Along each upper side of a welded carrier frame runs a rail that bears the deck and ties the posts together. Places are measured from its middle, positive backward. It runs from -545 to 545. Posts 40 mm square stand under it at -525, -65, 140 and 525, and cross tubes of the same size meet its inner side at -525, -65, 185 and 525. The worst deck load is 4.4 kN midway between the first two posts, and the suspension pushes up with 7.2 kN through the cross tube at 185. M5 screws hold a side panel to its outer face at ±150 and ±450, and a ledge to its inner face at -445 and -145; both must come off for service. It works outdoors, and 60 are needed a year.

A square tube suits this rail: every neighbour meets a flat face, and a saw makes it. I take 40 x 40 x 3 mm in S235, as wide as the posts, so that the welds run from face to face.

The longest span is 460 mm between post centres. The deck load bends it by 4.4 kN x 0.46 m / 4 = 506 N m, and with a section modulus of about 4,860 mm³ that is 104 MPa. The suspension's push lies only 45 mm from a post and bends the rail less, by about 290 N m.

A 3 mm wall is too thin for a lasting M5 thread, so each screw gets a rivet nut in a 7 mm hole, countersunk to 9 mm so that the panel lies flat. There are four outside and two inside, all at mid-height, where bending stresses the wall least.

CAD program (build123d, mm):

```python
"""Top rail, drawn on end: the origin is its middle, z points backward and x to its outer side."""

from functools import cache
from build123d import *

Z = Vector(0, 0, 1)
RIVET_NUTS = {5: (7, 9, 13), 6: (9, 11, 15)}
SKIN = 3
EDGE_BREAK = 0.3
DECK_Z = 585
TUBE = 40
TUBE_WALL = 3
TUBE_R = 4
FLOOR_Z, HULL_X, NOSE_X = 170, 350, 265
NOSE_Y, SHOULDER_Y, BAY_END_Y, TAIL_Y = -780, -300, 200, 790
HITCH_Z = 360
SILL_Z, RAIL_Z = FLOOR_Z + SKIN + TUBE / 2, DECK_Z - SKIN - TUBE / 2
SILL_TOP, RAIL_UNDER = SILL_Z + TUBE / 2, RAIL_Z - TUBE / 2
BAY_Y = (SHOULDER_Y + BAY_END_Y) / 2
RAIL_MID_Y = (SHOULDER_Y + TAIL_Y) / 2
BAY_LENGTH = BAY_END_Y - SHOULDER_Y - 2 * TUBE
RAIL_SCREWS, SILL_SCREWS, NOSE_SCREWS, BRACE_SCREWS = (-450, -150, 150, 450), (-150, 150), (-180, 180), (-235, 235)
CROSS_SCREWS, NOSE_CROSS_SCREWS, TAIL_POST_SCREW_Z = (-240, 240), (-150, 150), 200
SWING_X = 275
RELEASE_HANGER_X, LOOP_CLIP_XS, CROSS_CLIP_X = 200, {"release": 140, "right": 185, "left": 215}, -160
STRAP_SCREW_Y = 183
LEDGE_SCREWS = (-150, 150)
STOP_HANGER_X = 18
MOTOR_CLIP_X = 30


def holes(points, d, depth=2 * SKIN, plane=Plane.XY):
    """Plain holes from the plane down."""
    with Locations(plane), Locations(*[tuple(p) for p in points]):
        Cylinder(d / 2, depth, align=(Align.CENTER, Align.CENTER, Align.MAX), mode=Mode.SUBTRACT)


def rivet_holes(points, thread, plane):
    hole, head, _ = RIVET_NUTS[thread]
    with Locations(plane), Locations(*points):
        CounterSinkHole(hole / 2, head / 2, 2 * SKIN, 90)


BESIDE, INSIDE, BELOW, ABOVE = (1, 0, 0), (-1, 0, 0), (0, -1, 0), (0, 1, 0)
pierced = lambda places, *faces, thread=5: [(z, face, thread) for z in places for face in faces]
TAIL_POST_Z = (RAIL_UNDER + SILL_Z - TUBE / 2) / 2
TUBES = {"Top rail": (TAIL_Y - SHOULDER_Y, pierced(RAIL_SCREWS, BESIDE) + pierced([BAY_Y - RAIL_MID_Y + y for y in LEDGE_SCREWS], INSIDE)),
         "Cross rail": (2 * (HULL_X - TUBE), pierced(CROSS_SCREWS, BESIDE)),
         "Damper rail": (2 * (HULL_X - TUBE), pierced((*NOSE_CROSS_SCREWS, STOP_HANGER_X, RELEASE_HANGER_X), BELOW)),
         "Sill": (BAY_LENGTH, pierced(SILL_SCREWS, BESIDE, BELOW)),
         "Cross sill": (2 * HULL_X, pierced(CROSS_SCREWS, BESIDE, BELOW)),
         "Battery bearer": (BAY_LENGTH, pierced((-STRAP_SCREW_Y, STRAP_SCREW_Y), ABOVE, thread=6)),
         "Nose rail": (SHOULDER_Y - NOSE_Y, pierced(NOSE_SCREWS, BESIDE, BELOW)),
         "Nose cross tube": (2 * (NOSE_X - TUBE), pierced(NOSE_CROSS_SCREWS, BELOW)),
         "Post": (RAIL_UNDER - SILL_TOP, pierced((0,), BESIDE, thread=0)),
         "Strut": (RAIL_UNDER - HITCH_Z - TUBE / 2, pierced((0,), BESIDE, thread=0)),
         "Tail post": (RAIL_UNDER - SILL_Z + TUBE / 2, pierced((TAIL_POST_SCREW_Z - TAIL_POST_Z,), BESIDE, ABOVE)),
         "Brace": (TAIL_Y - TUBE - BAY_END_Y, pierced(BRACE_SCREWS, BESIDE)),
         "Swing cross tube": (2 * SWING_X - TUBE, pierced((0,), BELOW, thread=0) + pierced((MOTOR_CLIP_X, *LOOP_CLIP_XS.values()), ABOVE) + pierced((CROSS_CLIP_X,), BESIDE))}
VENT_D = 5


def box_tube(size, length, wall=TUBE_WALL, r=TUBE_R):
    with BuildSketch(Plane.XY.offset(-length / 2)) as section:
        RectangleRounded(size, size, r)
        RectangleRounded(size - 2 * wall, size - 2 * wall, r - wall, mode=Mode.SUBTRACT)
    extrude(section.sketch, length)


@cache
def make_frame_tube(name):
    length, drilled = TUBES[name]
    with BuildPart() as tube:
        box_tube(TUBE, length)
        for z, face, thread in drilled:
            plane = Plane(Vector(face) * TUBE / 2 + Z * z, z_dir=face)
            if thread:
                rivet_holes([(0, 0)], thread, plane)
            else:
                holes([(0, 0)], VENT_D, plane=plane)
        if name == "Tail post":
            chamfer(tube.edges().group_by(Axis.Z)[0], EDGE_BREAK)
    return tube.part


result = make_frame_tube('Top rail')
```
